An installer hangs a steam humidifier on two screws already in the wall. This piece joins the cabinet's top to those screws.

Measure from the wall, the centre line and the chassis's flat top.

- Wall screws: 6 mm, heads up to 12 mm across, 81 mm each side. When hung, they sit 21 mm above the chassis top.
- Chassis: two M4 threads in its top, 81 mm each side and 10 mm from the wall.
- The removable cover begins 19 mm from the wall and rises 3 mm above the chassis top. It must pass freely.
- Load: 200 N downwards and 45 N away from the wall, shared by the two screws.
- Room above the chassis: 50 mm.
- The cabinet must lift on and off without removing the wall screws.
- Indoor air; 1,500 a year.

An angle of 1.52 mm steel does the job: an upright against the wall and a foot on the chassis. Laser cutting suits its keyholes and sloping ends, and it is powder coated.

Each keyhole has a 12.5 mm entry with a 6.6 mm slot rising 8 mm above it. The cabinet goes over the heads and drops 8 mm. Above the slot 4.7 mm of metal remains, and the entry stays 3.6 mm clear of the bend.

The foot is 17 mm deep, so it ends 2 mm behind the cover's edge. Each chassis screw pulls with 100 N about 9.2 mm from the upright's mid-plane. Taking only 40 mm of the bend's width for each, the stress is 924 / 15.4 = 60 MPa, well below the 140 MPa at which plain steel may yield.

CAD program (FreeCAD, mm):

```python
"""Upper bracket. The wall is y = 0, with the room towards -y; the centre line is x = 0; the chassis's flat top is z = TOP, not 0."""

import math

import FreeCAD as App
import Part
from FreeCAD import Vector

SIDES = (-1, 1)

THICK, R = 1.52, 1.6
CLEAR = {3: 3.4, 4: 4.5}
TOP = 497
KEYHOLE_PITCH, KEYHOLE_Z, KEYHOLE_D, KEYHOLE_DROP, WALL_SCREW = 162, TOP + 21, 12.5, 8, 6.6
BRACKET_X, BRACKET_HEIGHT, BRACKET_SLANT, BRACKET_FOOT = 99, 29, 13, 17
BRACKET_SCREWS = [(s * KEYHOLE_PITCH / 2, -10) for s in SIDES]

x, top = BRACKET_X, TOP + BRACKET_HEIGHT


def prism(points, direction):
    wire = Part.makePolygon(points + points[:1])
    return Part.Face(wire).extrude(direction)


def edge_at(shape, point):
    return min(shape.Edges, key=lambda e: e.CenterOfMass.distanceToPoint(point))


# folded foot, seen on edge
foot = prism(
    [
        Vector(-x, -BRACKET_FOOT, TOP),
        Vector(-x, 0, TOP),
        Vector(-x, 0, TOP + 4),
        Vector(-x, -THICK, TOP + 4),
        Vector(-x, -THICK, TOP + THICK),
        Vector(-x, -BRACKET_FOOT, TOP + THICK),
    ],
    Vector(2 * x, 0, 0),
)
foot = foot.makeFillet(R, [edge_at(foot, Vector(0, -THICK, TOP + THICK))])
foot = foot.makeFillet(R + THICK, [edge_at(foot, Vector(0, 0, TOP))])

plate = prism(
    [
        Vector(-x, 0, TOP + 4),
        Vector(x, 0, TOP + 4),
        Vector(x - BRACKET_SLANT, 0, top),
        Vector(BRACKET_SLANT - x, 0, top),
    ],
    Vector(0, -THICK, 0),
)
corners = [edge_at(plate, Vector(s * (x - BRACKET_SLANT), -THICK / 2, top)) for s in SIDES]
plate = plate.makeFillet(5, corners)


# for 6 mm wall screws
def keyhole(cx):
    r, w = KEYHOLE_D / 2, WALL_SCREW / 2
    low = KEYHOLE_Z - KEYHOLE_DROP
    neck = low + math.sqrt(r**2 - w**2)
    a, b = Vector(cx - w, 0, neck), Vector(cx + w, 0, neck)
    c, d = Vector(cx + w, 0, KEYHOLE_Z), Vector(cx - w, 0, KEYHOLE_Z)
    wire = Part.Wire([
        Part.Arc(a, Vector(cx, 0, low - r), b).toShape(),
        Part.LineSegment(b, c).toShape(),
        Part.Arc(c, Vector(cx, 0, KEYHOLE_Z + w), d).toShape(),
        Part.LineSegment(d, a).toShape(),
    ])
    return Part.Face(wire).extrude(Vector(0, -THICK, 0))


keyholes = [keyhole(s * KEYHOLE_PITCH / 2) for s in SIDES]
screw_holes = [
    Part.makeCylinder(CLEAR[4] / 2, THICK, Vector(px, py, TOP)) for px, py in BRACKET_SCREWS
]

result = foot.fuse(plate).removeSplitter().cut(keyholes + screw_holes)
Part.show(result)
```
